- Side shell of a drone's body, between a lift-off canopy and a belly shell.
- Datum: body centre, in the plane of the arms; y to the nose. "Spine" is the line x = 0, y = -70 to 70.
- Six arms at 0, 60 ... 300°, in rubber sleeves 37.5 mm across. The shell goes on from below.
- Six M3 posts end at z = -27.5, at (±100, ±36) and (0, ±166).
- Inside, the frame reaches 110 mm from the spine; a fan duct at the nose reaches 118 mm, its mouth 82 mm wide from z = -20.5 to -3.
- Equipment within 84 mm of the spine hangs down through the shell.
- The canopy's skirt ends at z = -2, its inner face 121 mm from the spine. The belly's rim seals below, 117 mm out.
- Air leaves on both sides, behind the side arms.
- An M8 push switch sits on the right at y = 33, z = -12.
- Rain, sun. 60 a year.

This is a shallow tray of about 240 x 380 mm that carries almost no load, and only 60 are needed. Vacuum-forming suits that, in ASA because it stands sunlight. The sides lean about 3° so the shell leaves its mould, and the formed wall is 1.3 mm.

The rim rises to z = 2, inside the canopy's skirt, so the seam laps by 4 mm and sheds rain. Arm notches open upward, because the shell comes from below; 10 mm of side wall remains under each.

The router takes out the floor to 89 mm from the spine, which clears the hanging equipment and leaves a flange for the six screws. Air enters through 18 holes of 7 mm at the nose, 690 mm² in all, and leaves through ten on each side. Small holes keep the wall in one piece, but they do not keep rain out. Left open, all 38 would let rain onto live boards, and the fan would draw it in through the 18 at the nose. Each of the three groups therefore has a hood, closed at the top and ends and open below, printed in ASA 1.3 mm thick and bonded on outside with methacrylate adhesive. Its roof leaves the wall at z = -2.5, between the canopy's skirt at z = -2 and the holes' upper edge at z = -4, and falls outward at 17°, since a flat one would hold water against the seam. The hood stands 10 mm clear of the wall and reaches down to z = -25, 5 mm below the holes, so a drop has to rise at about 27° to reach one. The hoods' mouths, 820 mm² at the nose and 450 mm² on each side, are larger than the holes behind them, 690 and 385 mm². Together the hoods add about 9 g and make the shell 260 x 390 mm overall.

Fine spray can still follow the air, so the hoods alone do not make the drone fit for rain. The boards' designer is asked for a protective lacquer on every board inside: 0.03 to 0.1 mm of acrylic, with contacts and sensor openings masked.

The part in CadQuery (millimetres):

```python
"""Hull."""

import math
import cadquery as cq

ARM_ANGLES = (0, 60, 120, 180, 240, 300)
M3 = 3
CLEAR = {M3: 3.4}
CLINCH_POST = 6
ARM_FROM = 60
CLAMP_L = 50
CLAMP_H = 21.5
SADDLE_W = 10
CLAMP_AT = (ARM_FROM + SADDLE_W / 2, ARM_FROM + CLAMP_L - SADDLE_W / 2)
NOTCH_D = 37.5
PLATE_R = 122
HANG_Z = -CLAMP_H - CLINCH_POST  # lower ends of the six posts that the shell is screwed to
HULL_POST_AT = [(x, y) for x in (-100, 100) for y in (-36, 36)] + [(0, 166), (0, -166)]
SPINE, SHELL_WALL = 70, 1.3
HULL_Z = HANG_Z - SHELL_WALL
SEAM_LAP = 2
HULL_PROFILE = ((0, HULL_Z, 0), (118.5, HULL_Z, 3.5), (120.2, SEAM_LAP, 0))
HULL_OPENING_R = 89
AIR_HOLE, AIR_PITCH, AIR_ROWS, INTAKE_COLUMNS, OUTLET_COLUMNS, OUTLET_Y = 7, 9, (-7.5, -16.5), 9, 5, -29
AIR_HOOD, AIR_HOOD_Z = ((0, HULL_Z, 0), (130, HULL_Z, 0), (130, -5.5, 0), (119, -2.2, 0)), -25  # the rain hoods' outer profile, and where it is cut off below
AIR_HOODS = ((90, SPINE, 81), (0, OUTLET_Y - 2 * AIR_PITCH, 45), (180, OUTLET_Y - 2 * AIR_PITCH, 45))  # direction, y on the spine, width inside
SWITCH_Y = 33
SWITCH_Z = -12
SWITCH_HOLE = 8.2


def polar(radius, angle):
    a = math.radians(angle)
    return radius * math.cos(a), radius * math.sin(a)


def inside_of(profile):
    """The profile of a shell's inner face."""
    side = 1 if profile[-1][1] > profile[0][1] else -1
    points = [cq.Vector(r, z) for r, z, _ in profile]
    normals = [cq.Vector(a.y - b.y, b.x - a.x).normalized() * side for a, b in zip(points, points[1:])]
    shifts = [normals[0], *((m + n) * (1 / (1 + m.dot(n))) for m, n in zip(normals, normals[1:])), cq.Vector(1 / normals[-1].x, 0)]
    return tuple((r + s.x * SHELL_WALL, z + s.y * SHELL_WALL, max(corner - SHELL_WALL, 0)) for (r, z, corner), s in zip(profile, shifts))


def oblong(profile):
    """The solid body with straight sides and half-round ends that has this profile all round."""
    points = [(r, z) for r, z, _ in profile] + [(0, profile[-1][1])]
    section = cq.Sketch().polygon(points + points[:1])
    for r, z, corner in profile:
        if corner:
            section = section.vertices(cq.selectors.NearestToPointSelector((r, z, 0))).fillet(corner).reset()
    base = cq.Workplane("XZ", origin=(0, SPINE, 0)).placeSketch(section)
    half = base.revolve(180, (0, 0, 0), (0, 1, 0)).union(base.extrude(2 * SPINE))
    return half.union(half.rotate((0, 0, 0), (0, 0, 1), 180))


def arm_notches(way):
    """Six round notches for the arms, open upward (way 1) or downward (way -1)."""
    r = NOTCH_D / 2
    notch = (
        cq.Workplane("YZ", origin=(CLAMP_AT[1], 0, 0))
        .moveTo(-r, way * NOTCH_D)
        .lineTo(-r, 0)
        .threePointArc((0, -way * r), (r, 0))
        .lineTo(r, way * NOTCH_D)
        .close()
        .extrude(PLATE_R)
    )
    return [notch.rotate((0, 0, 0), (0, 0, 1), a) for a in ARM_ANGLES]


def hull_plane(y, z, angle):
    """The hull's outer face at that height, seen in that direction from a point of the spine."""
    (r0, z0, _), (r1, z1, _) = HULL_PROFILE[1:]
    lean = (r1 - r0) / (z1 - z0)
    out_x, out_y = polar(r0 + lean * (z - z0), angle)
    return cq.Plane(origin=(out_x, y + out_y, z), xDir=(*polar(1, angle + 90), 0), normal=(*polar(1, angle), -lean))


def switch_plane():
    return hull_plane(SWITCH_Y, SWITCH_Z, 0)


def air_hole_planes():
    """Cooling air comes in at the nose and leaves at both sides, behind the side arms."""
    step = math.degrees(AIR_PITCH / HULL_PROFILE[1][0])
    intake = [hull_plane(SPINE, z, 90 + step * (k - (INTAKE_COLUMNS - 1) / 2)) for z in AIR_ROWS for k in range(INTAKE_COLUMNS)]
    return intake + [hull_plane(OUTLET_Y - AIR_PITCH * k, z, angle) for angle in (0, 180) for z in AIR_ROWS for k in range(OUTLET_COLUMNS)]


def drill(plane, diameter):
    return cq.Workplane(plane).circle(diameter / 2).extrude(2 * SHELL_WALL, both=True)


def air_hood(angle, y, width):
    """Keeps rain off one group of air holes; open below. It starts at the spine, so it is added while the hull is still solid."""
    place, outward = cq.Workplane(origin=(0, y, AIR_HOOD_Z)).transformed(rotate=(0, 0, angle)), (False, True, False)
    room = oblong(inside_of(AIR_HOOD)).intersect(place.box(2 * SPINE, width, -AIR_HOOD_Z, centered=outward))
    hood = oblong(AIR_HOOD).intersect(place.box(2 * SPINE, width + 2 * SHELL_WALL, -AIR_HOOD_Z, centered=outward))
    return hood.cut(room)


hull = oblong(HULL_PROFILE)
for hole_plane in air_hole_planes():  # before the hoods, so that the drill doesn't nick their roofs
    hull = hull.cut(drill(hole_plane, AIR_HOLE))
for hood_place in AIR_HOODS:
    hull = hull.union(air_hood(*hood_place))
hull = hull.cut(oblong(inside_of(HULL_PROFILE)))
for arm_notch in arm_notches(1):
    hull = hull.cut(arm_notch)
openings = (
    cq.Workplane("XY", origin=(0, 0, HULL_Z))
    .slot2D(2 * SPINE + 2 * HULL_OPENING_R, 2 * HULL_OPENING_R, 90)
    .pushPoints(HULL_POST_AT)
    .circle(CLEAR[M3] / 2)
    .extrude(SHELL_WALL)
)
hull = hull.cut(openings)
hull = hull.cut(drill(switch_plane(), SWITCH_HOLE))

result = hull
```
